Between a vacuum pot and its loose, flat acrylic lid (455 mm across, 4.8 kg) goes a seal that must close under a light push by hand and then carry 13 kN once the pot is empty. The pot ends in a flat steel ring, 385 mm in bore, 420 mm outside and 5.5 mm thick, with 1 mm chamfers; under the ring there is 15 mm of free width out from the wall. The seal has to stay on the pot when the lid is lifted, come off by hand for cleaning, keep out of the way of a bucket passing through the bore, and stand resin vapour at 15 to 35 °C.

Silicone is soft enough to seal under a small load, and cured polyurethane and epoxy peel off it. It is compression-moulded as one ring, so no joint crosses the sealing band.

The top is 3 mm thick and starts 1.5 mm outside the bore, clear of the bucket. Its flat band is about 17 mm wide and takes the 13 kN at 0.6 MPa. That width is too much for a hand's push to seal, so a tapered bead 0.5 mm high runs round it at 404 mm diameter. The vacuum then flattens it.

A 2.5 mm skirt goes down outside the ring and ends in a lip that hooks 5 mm under it, which holds the gasket when the lid comes away. The lip has to stretch only from 410 to 420 mm, 2.4%, to pass over the ring, and its sloping underside guides it on.

The model, in build123d:

```python
"""Gasket. Held by its lip, which hooks under the rim; z = 0 lies on the rim's top."""

from build123d import *

RIM_R = 210
RIM_T = 5.5
GASKET_R, GASKET_IN_R, GASKET_H, GASKET_ROUND = 212.5, 194, 15.5, 1.5
GASKET_TOP, LIP_W, LIP_T = 3, 5, 1.5
BEAD_R, BEAD_W, BEAD_H = 202, 1.2, 0.5  # makes the first seal under a hand's push; the vacuum flattens it

lip, foot = RIM_R - LIP_W, GASKET_TOP - GASKET_H
with BuildPart() as gasket:
    with BuildSketch(Plane.XZ) as section:
        Polygon((GASKET_IN_R, 0), (RIM_R, 0), (RIM_R, -RIM_T), (lip, -RIM_T), (lip, -RIM_T - LIP_T), (RIM_R, foot),
                (GASKET_R, foot), (GASKET_R, GASKET_TOP), (GASKET_IN_R, GASKET_TOP), align=None)
        fillet(section.vertices().group_by(Axis.X)[-1], GASKET_ROUND)
        with Locations((BEAD_R, GASKET_TOP)):
            Trapezoid(BEAD_W, BEAD_H, 50, align=(Align.CENTER, Align.MIN))
    revolve(axis=Axis.Z)

result = gasket.part
```
